From a robot's tool flange to the collision sensor that holds its welding torch: that is the gap to bridge, 300 times a year. Datum is the centre of the flange's face, x forward along its axis.

An insulating disc, 4 mm thick and 56 across, lies on the flange. Four M6 screws on a 40 mm circle, at 45°, pass in insulating bushes of 8 mm with 12 mm flanges; a 6 mm ceramic dowel stands 20 mm below the axis. No current may reach the flange.

The sensor hangs under a plane that slopes down 11.5° forward. Its two M5 screws enter from above at x 89.5, 14.5 mm above the axis, 20 mm apart. Two 4 mm pins, 32 mm apart, locate it 9 mm further back. Its body begins 13 mm past the screws.

The sensor trips when 41 N act sideways on the nozzle, 332 mm ahead of the flange. The torch must return to its place after a swap.

Two seats at an angle make one bend: a strip of S235, 6 mm thick and 48 wide, laser cut, bent once and zinc plated. The flange holes are drilled and the pin holes reamed, since the pins decide where the torch returns.

The worst section is the foot, through the upper pair of screw holes. 41 N × 322 mm = 13 N m over 190 mm³ gives 70 MPa, well under the steel's 235.

The foot reaches from 29 mm below the axis to 38 above. That puts the start of the bend about 3 mm above the upper bushes' flanges, so they lie flat. The leg slopes down by 11.5° and ends 8 mm past the sensor's screws, 5 mm short of its body.

The flange holes are 8.2 mm for the insulating bushes, and the dowel's is 6.1.

The part in CadQuery (millimetres):

```python
"""Torch bracket. x runs forward along the flange's axis and z up; the origin lies 90 mm behind the flange's face."""

import math
import cadquery as cq

CLEARANCE = {3: 3.4, 4: 4.5, 5: 5.5, 6: 6.6, 8: 9, 10: 11, 12: 14}

FLANGE_X = 90
FLANGE_D = 50
DOWEL_SPOT = (0, -20)
INSULATOR_X = FLANGE_X + 4
TORCH_LEAN = 11.5  # brings the wire's tip toward the flange's axis
BRACKET_T, BRACKET_W, BRACKET_TOP, BRACKET_END = 6, 48, 56, 181
SENSOR_SPOTS = [(173, 10), (173, -10)]
TORCH_PIN = (4, 14)
SENSOR_PIN_SPOTS = [(164, 16), (164, -16)]
SCREW_BUSH_D = 8  # insulates a bracket screw

lean = math.radians(TORCH_LEAN)
sin, cos = math.sin(lean), math.cos(lean)

# The faces that the holes start from
BRACKET_FOOT = cq.Plane(origin=(INSULATOR_X + BRACKET_T, 0, 0), xDir=(0, 1, 0), normal=(1, 0, 0))
SENSOR_FACE = cq.Plane(origin=(BRACKET_TOP * sin, 0, BRACKET_TOP * cos), xDir=(cos, 0, -sin), normal=(sin, 0, cos))

# The bent sheet's section: ends and knees, outside and inside
end = SENSOR_FACE.toWorldCoords((BRACKET_END, 0, 0))
inner_end = SENSOR_FACE.toWorldCoords((BRACKET_END, 0, -BRACKET_T))
inner_x = INSULATOR_X + BRACKET_T
knee = (BRACKET_TOP - INSULATOR_X * sin) / cos
inner_knee = (BRACKET_TOP - BRACKET_T - inner_x * sin) / cos
bottom = -FLANGE_D / 2 - 4

bracket = (
    cq.Workplane("XZ")
    .polyline([
        (end.x, end.z),
        (INSULATOR_X, knee),
        (INSULATOR_X, bottom),
        (inner_x, bottom),
        (inner_x, inner_knee),
        (inner_end.x, inner_end.z),
    ])
    .close()
    .extrude(BRACKET_W / 2, both=True)
    .edges(cq.selectors.NearestToPointSelector((INSULATOR_X, 0, knee)))
    .fillet(2 * BRACKET_T)
    .edges(cq.selectors.NearestToPointSelector((inner_x, 0, inner_knee)))
    .fillet(BRACKET_T)
    .edges("|X")
    .fillet(14)
)

# Flange screws and dowel
bracket = (
    bracket.copyWorkplane(cq.Workplane(BRACKET_FOOT))
    .polarArray(40 / 2, 45, 360, 4)
    .hole(SCREW_BUSH_D + 0.2, BRACKET_T)
    .copyWorkplane(cq.Workplane(BRACKET_FOOT))
    .pushPoints([DOWEL_SPOT])
    .hole(6.1, BRACKET_T)
)

# Sensor screws and H7 holes for its dowel pins
bracket = (
    bracket.copyWorkplane(cq.Workplane(SENSOR_FACE))
    .pushPoints(SENSOR_SPOTS)
    .hole(CLEARANCE[5], BRACKET_T)
    .copyWorkplane(cq.Workplane(SENSOR_FACE))
    .pushPoints(SENSOR_PIN_SPOTS)
    .hole(TORCH_PIN[0], BRACKET_T)
)

result = bracket
```
